A robot arm's pedestal head is a 15 mm steel plate standing on a welded skirt 45 mm high, and four M12 bolts pull it down onto a floor frame. The bolts stand well inside the skirt, so the plate would bow under them. We need a piece at each bolt that takes the clamping force from the plate's underside straight to the frame.

- Bolt: M12, tightened to about 38 kN, through a 13.5 mm hole in the plate.
- Height from the plate's underside to the frame: 45 mm.
- The skirt's inner faces are 22 mm from the bolt's axis on two sides.
- It stays with the head when the bolts are out.
- Indoors, painted with the head.

Four per arm, 48 a year.

The piece is a short column in compression with a bolt through it, so a length of round tube does the job. I take S235, which welds to the plate without trouble, and saw it square to 45 mm, level with the skirt. There is nothing else to machine.

The tube is 22 mm outside with a 4 mm wall. Its 14 mm bore passes the M12 bolt with 1 mm all round and lies just outside the plate's 13.5 mm hole. The section is π/4 × (22² − 14²) = 226 mm², so 38 kN gives 168 MPa, below the steel's 235 MPa yield.

The outside leaves 22 − 11 = 11 mm to the skirt on both sides. A MAG torch doesn't get down a gap that narrow and 45 mm deep, so the sleeves are welded to the plate before the skirt is.

CAD program (FreeCAD, mm):

```python
"""Anchor sleeve. It carries an anchor bolt's clamping force down to the frame."""

import FreeCAD as App
import Part
from FreeCAD import Vector

PEDESTAL_HEIGHT = 60
PEDESTAL_TOP = 15
ANCHOR_SLEEVE = (22, 4)
SKIRT_HEIGHT = PEDESTAL_HEIGHT - PEDESTAL_TOP

d, wall = ANCHOR_SLEEVE
sleeve = Part.makeCylinder(d / 2, SKIRT_HEIGHT)
sleeve = sleeve.cut(Part.makeCylinder(d / 2 - wall, SKIRT_HEIGHT))

result = sleeve
Part.show(result)
```
